A meat grinder's cast iron auger needs a hard-wearing front end that drives the knife and runs in the perforated plate. Datum: the auger's front face, 16 mm across.

Behind the datum:
- a 9 mm counterbore 3.8 mm deep, then M8 × 1.25 thread to 18 mm, drilled to 20.5 mm.

Ahead of it:
- knife, 7 mm thick, back face at 2.5 mm, with a 9.4 mm square hole; it must be able to tilt slightly to lie flat;
- plate, from 9.5 to 14.5 mm, with an 8 mm hole; it moves up to 1.5 mm nearer as the knife wears;
- the surrounding ring ends at 18 mm, and nothing may stick out past it.

The stud passes 20 N m to the knife at a jam and takes 800 N of thrust. It must not unscrew when the user turns backward. It touches meat and is washed. 50,000 a year.

Wear, washing and a 20 N m jam point to hardened stainless steel. I cold head the stud in 420, roll its thread, harden it to 48 HRC and grind the pilot.

The flange is 14.5 mm across and 2.5 mm thick; it seats on the auger and backs the knife. Tightening to 25 N m exceeds the jam torque, and food-grade thread locker guards against reverse turning and seals the thread. The threaded end reaches 16 mm into the auger, which gives 12.2 mm of engagement past the counterbore, 1.5 diameters.

The square is 9 mm, 0.4 mm smaller than the knife's hole, so the knife can settle on the plate. At 20 N m it sees about 130 MPa of shear. It is only 5 mm long and ends 2 mm behind the plate, which leaves 0.5 mm after full wear. The 7.85 mm pilot runs right through the plate and ends 1.5 mm inside the ring.

CAD program (CadQuery, mm):

```python
"""Knife stud. From the flange's rear face. It is set for good at 25 N m in food-grade thread locker, which also seals thread and flange."""

import cadquery as cq

STUD_M, STUD_PITCH, STUD_THREAD_L, STUD_NECK, STUD_ROOT_R = 8, 1.25, 16, 2, 0.6
FLANGE_D, FLANGE_T, SQUARE, SQUARE_L, PILOT_D, PILOT_L = 14.5, 2.5, 9, 5, 7.85, 9

neck, tip = (STUD_M - 0.65 * STUD_PITCH) / 2, -FLANGE_T - SQUARE_L - PILOT_L

stud = (
    cq.Workplane("XZ")
    .moveTo(0, tip)
    .lineTo(PILOT_D / 2 - 0.6, tip)
    .lineTo(PILOT_D / 2, tip + 0.6)
    .lineTo(PILOT_D / 2, -FLANGE_T)
    .lineTo(FLANGE_D / 2, -FLANGE_T)
    .lineTo(FLANGE_D / 2, 0)
    .lineTo(neck + STUD_ROOT_R, 0)
    .tangentArcPoint((neck, STUD_ROOT_R), relative=False)
    .lineTo(neck, STUD_NECK)
    .lineTo(STUD_M / 2, STUD_NECK)
    .lineTo(STUD_M / 2, STUD_THREAD_L)
    .lineTo(0, STUD_THREAD_L)
    .close()
    .revolve(360, (0, 0, 0), (0, 1, 0))
)

square = (
    cq.Workplane("XY", origin=(0, 0, -FLANGE_T))
    .rect(SQUARE, SQUARE)
    .extrude(-SQUARE_L)
    .edges("|Z")
    .fillet(1)
)

result = stud.union(square)
```
